An emergency stop must stand out as red on yellow. On this robot the button sits in a white cover, so it needs a yellow ground of its own.

- The button's threaded neck passes through a 22.3 mm hole in the cover.
- Its collar, 29.5 mm across, is drawn down onto the outside by a nut behind the cover.
- The cover is 3 mm plastic, very slightly domed (1,800 mm radius), and smooth for 26 mm round the hole's centre. Beyond that a bevel begins.
- The yellow must show all round the button and must not wear off when it is wiped with disinfectant.
- Load: only the nut's clamping.
- Light: the robot's UV-C lamps (254 nm) shine straight onto the ring.
- Number needed: 300 a year.

Yellow that can't wear off has to go right through, so this is a ring of yellow ABS sheet instead of a printed or painted one. Laser cutting needs no tool for 300 pieces.

Bare ABS won't keep its colour here, though: UV-C fades it and turns its surface chalky. Before the ring is fitted, its face and rim must get a coat of yellow two-pack paint, 0.06 mm thick, to be renewed when it dulls. Where wiping wears the paint, yellow still shows.

The bore is 22.3 mm, the same as the cover's hole, so the button's neck centres the ring. The collar then clamps it, and it needs neither glue nor screws.

The smooth surface ends 26 mm from the centre. An outside diameter of 50 mm uses nearly all of it and shows a yellow band 10 mm wide round the collar.

The collar presses only the ring's middle, so the rim stays flat and doesn't follow the dome. The dome falls only 0.17 mm over the ring's radius (25² / 3,600), so the gap under the rim is no wider than that. At 1 mm thick the ring adds little to the thickness that the nut must grip.

The model, in build123d:

```python
"""Stop legend."""

from build123d import *

LOW = (Align.CENTER, Align.CENTER, Align.MIN)
HIGH = (Align.CENTER, Align.CENTER, Align.MAX)
BUTTON_HOLE = 22.3  # IEC 60947-5-1 panel hole
LEGEND_D, LEGEND_T = 50, 1


def holes(places, d, plane=Plane.XY, depth=None):
    """Round holes square to a plane: right through, or depth deep from it."""
    with Locations(*[plane.location * Pos(place) for place in places]):
        Cylinder(d / 2, depth or 4000, align=HIGH if depth else Align.CENTER, mode=Mode.SUBTRACT)


def rod(d, z0, z1, at=(0, 0), mode=Mode.ADD):
    with Locations((*at, z0)):
        Cylinder(d / 2, z1 - z0, align=LOW, mode=mode)


bore = BUTTON_HOLE
d = LEGEND_D
height = LEGEND_T
edge = 0.0

with BuildPart() as tube:
    rod(d, 0, height)
    holes([(0, 0)], bore)
    if edge:
        chamfer(tube.edges().filter_by(GeomType.CIRCLE), edge)

result = tube.part
```
